Eight 1.5 ml sample tubes (barrel 10.8, collar 13, 38 below the collar) are spun by this piece at 7,000 rpm, with at least 2,000 g at their tips. It must survive 9,000 rpm, where each 3 g tube pulls outward with 80 N. Millimetres; heights from the hub's foot.
- Hub: 10 across up to 5, tapering to 7 at 12; stem 7 up to 18; groove 5.5 across at 19.3 to 19.8, its upper flank 30 degrees to the axis, back to 7 at 21.1; top at 23, 5.2 across.
- A cross pin, 1.5 x 12, at height 8.4 drives the rotor, which must go on at any angle.
- It comes off by hand, at 10 to 30 N.
- Below: a fixed lip tops out at 2.5; the hub sinks up to 1 when pushed. The bowl's floor is at −14.5; tube tips clear it by 3.
- Above: a dome of radius 68, centred at −20.3.
- Volume: 20,000 a year.

Balance and spring fingers decide the material and process: acetal, moulded with eight-fold tube places, and filled evenly from the middle.

The tubes lean 33 degrees from a circle of 22 mm radius, so their tips run at 44 mm: 733² × 0.044 / 9.81 = 2,400 g. The dish stands square to them and gives each collar a flat seat round an 11.1 mm hole. The collar takes 80 × sin 33° = 44 N. The other 67 N goes sideways, into an unbroken ring under the skirt, 15 to 17 mm below the collar and near the tube's centre of mass.

The bore seats on the hub's taper. Six notches, 1.7 mm wide, have mouths that flare until they meet, so the pin always finds one.

Six fingers 1.1 mm thick have barbs that spread 0.65 mm over the hub's knob. Over 8 mm of length that strains them 1.5 × 1.1 × 0.65 / 8² = 1.7 %. Seated, they stay bent by 0.3 mm and pull the rotor down.

The model, in FreeCAD:

```python
"""Rotor. The model's z = 0 is the bench, 70.5 below the hub's foot."""

import math
import FreeCAD as App
import Part
from FreeCAD import Vector

DRAFT = 1
HUB_Z = 70.5
HUB_R = 5
TAPER_FROM, TAPER_TO, STEM_R = 5, 12, 3.5
GROOVE_R = 2.75
GROOVE_TO = 19.8
FLANK = 30
DRIVE_PIN_D = 1.5
DRIVE_PIN_Z = 8.4
SKIRT_R, SKIRT_Z, BEAD_R, BEAD_Z, ROTOR_Z, ROTOR_WALL = 46.5, 81.5, 32.5, 95, 98, 2.2
PLACES, TILT, PHASE, PLACE_R, PLACE_Z = 8, 33, 11, 22, 93
HOLE_D = 11.1
TUBE_COLLAR_D = 13
TUBE_BARREL = 19
CRADLE_R, SKIRT_SLOPE, SLEEVE_R, SLEEVE_Z, NOTCH_R, NOTCH_W, NOTCH_LEAD = 35.8, 39.5, 7.6, 75, 6.3, 1.7, 40
FINGERS, FINGER_T, FINGER_GAP, BARB, GRIP = 6, 1.1, 1.1, 0.65, 0.3  # seated, the fingers stay bent by GRIP
BARB_Z = HUB_Z + GROOVE_TO + (STEM_R - BARB + GRIP - GROOVE_R) / math.tan(math.radians(FLANK))

ORIGIN, UP = Vector(0, 0, 0), Vector(0, 0, 1)


def cos(angle):
    return math.cos(math.radians(angle))


def tan(angle):
    return math.tan(math.radians(angle))


TUBE_PLACES = [
    App.Placement(ORIGIN, App.Rotation(UP, PHASE + k * 360 / PLACES))
    * App.Placement(Vector(PLACE_R, 0, PLACE_Z), App.Rotation(Vector(0, 1, 0), -TILT))
    for k in range(PLACES)
]


def profile(*corners):
    """A closed outline in the XZ plane; a third number rounds that corner."""
    points = [Vector(corner[0], 0, corner[1]) for corner in corners]
    bends = []
    for i, corner in enumerate(corners):
        point = points[i]
        if len(corner) < 3:
            bends.append((point, None, point))
            continue
        radius = corner[2]
        back = (points[i - 1] - point).normalize()
        ahead = (points[(i + 1) % len(points)] - point).normalize()
        half = back.getAngle(ahead) / 2
        inward = (back + ahead).normalize()
        length = radius / math.tan(half)
        bends.append((point + back * length, point + inward * (radius / math.sin(half) - radius), point + ahead * length))
    edges = []
    for (start, middle, end), following in zip(bends, bends[1:] + bends[:1]):
        if middle is not None:
            edges.append(Part.Arc(start, middle, end).toShape())
        edges.append(Part.LineSegment(end, following[0]).toShape())
    return Part.Face(Part.Wire(edges))


def dish_z(r):
    """The dish stands square to the tubes."""
    return PLACE_Z + (r - PLACE_R) * tan(TILT)


def skirt_z(r):
    """The underside of the rotor's skirt."""
    return SKIRT_Z + 1 + (SKIRT_R - 2.4 - r) * tan(SKIRT_SLOPE)


def drive_notches():
    """Notches for the hub's cross pin. Their mouths flare until they meet, so the pin finds one at any angle."""
    half, top, throat = NOTCH_W / 2, HUB_Z + DRIVE_PIN_Z + DRIVE_PIN_D, HUB_Z + DRIVE_PIN_Z - 0.5
    mouth = half + (throat - SLEEVE_Z) * tan(NOTCH_LEAD)
    outline = profile((-mouth, SLEEVE_Z), (mouth, SLEEVE_Z), (half, throat), (half, top, 0.5), (-half, top, 0.5), (-half, throat))
    notch = outline.translated(Vector(0, -SLEEVE_R, 0)).extrude(Vector(0, 2 * SLEEVE_R, 0))
    notches = [notch.rotated(ORIGIN, UP, 90 + k * 360 / FINGERS) for k in range(FINGERS // 2)]
    reach = Part.makeCone(NOTCH_R + 0.1, NOTCH_R, top - SLEEVE_Z, Vector(0, 0, SLEEVE_Z))
    return notches[0].multiFuse(notches[1:]).removeSplitter().common(reach)


def make_rotor():
    thick, lip_r = ROTOR_WALL / cos(TILT) + 0.3, PLACE_R + (ROTOR_Z - PLACE_Z) / tan(TILT)
    bore, barb_r, neck, tip = STEM_R + 0.1, STEM_R - BARB, HUB_Z + TAPER_TO, BARB_Z + 1.3
    finger, seat = bore + FINGER_T, neck - (bore + 0.1 - STEM_R) * (TAPER_TO - TAPER_FROM) / (HUB_R - STEM_R)
    outline = profile(
        (HUB_R, SLEEVE_Z), (SLEEVE_R, SLEEVE_Z), (SLEEVE_R + 0.1, dish_z(SLEEVE_R + 0.1) - thick, 1),  # sleeve
        (lip_r - 1, dish_z(lip_r - 1) - thick, 1), (BEAD_R - 1.2, skirt_z(BEAD_R - 1.2)),
        # The cradle ring runs unbroken round the tubes, and bears them near their centres of mass
        (CRADLE_R - 1.2, skirt_z(CRADLE_R - 1.2), 1), (CRADLE_R - 1, SKIRT_Z + 0.2), (CRADLE_R + 1, SKIRT_Z + 0.2), (CRADLE_R + 1.2, skirt_z(CRADLE_R + 1.2), 0.6),
        (SKIRT_R - 2.4, SKIRT_Z + 1), (SKIRT_R - 2.3, SKIRT_Z), (SKIRT_R - 0.2, SKIRT_Z, 1), (SKIRT_R - 0.2, SKIRT_Z + 2, 1.2),
        (BEAD_R, BEAD_Z), (BEAD_R - 0.4, ROTOR_Z, 1.4), (lip_r, ROTOR_Z, 1), (finger + 0.2, dish_z(finger + 0.2), 0.5),
        # Barbed fingers press on the groove's flank, and draw the taper seat onto the hub
        (finger, tip), (bore, tip), (barb_r, BARB_Z), (barb_r, BARB_Z - 0.4), (bore, BARB_Z - 1.8), (bore + 0.1, seat), (HUB_R, HUB_Z + TAPER_FROM))
    rotor = outline.revolve(ORIGIN, UP, 360)
    rotor = rotor.cut(drive_notches())
    low, high = neck + 0.5, tip + 0.5
    narrow, wide = FINGER_GAP / 2, FINGER_GAP / 2 + (high - low) * tan(DRAFT)
    gap = profile((-narrow, low), (narrow, low), (wide, high), (-wide, high))
    gap = gap.translated(Vector(0, bore + 0.3 - 1.5, 0)).extrude(Vector(0, 3, 0))
    for k in range(FINGERS):
        rotor = rotor.cut(gap.rotated(ORIGIN, UP, 90 + k * 360 / FINGERS))
    # Tube holes with flat seats for the collars
    collar = Part.makeCone(TUBE_COLLAR_D / 2 + 0.2, TUBE_COLLAR_D / 2 + 1, 1)
    tube = Part.makeCylinder(HOLE_D / 2, TUBE_BARREL, Vector(0, 0, -TUBE_BARREL)).fuse(collar)
    for place in TUBE_PLACES:
        hole = tube.copy()
        hole.Placement = place
        rotor = rotor.cut(hole)
    return rotor.removeSplitter()


result = make_rotor()
Part.show(result)
```
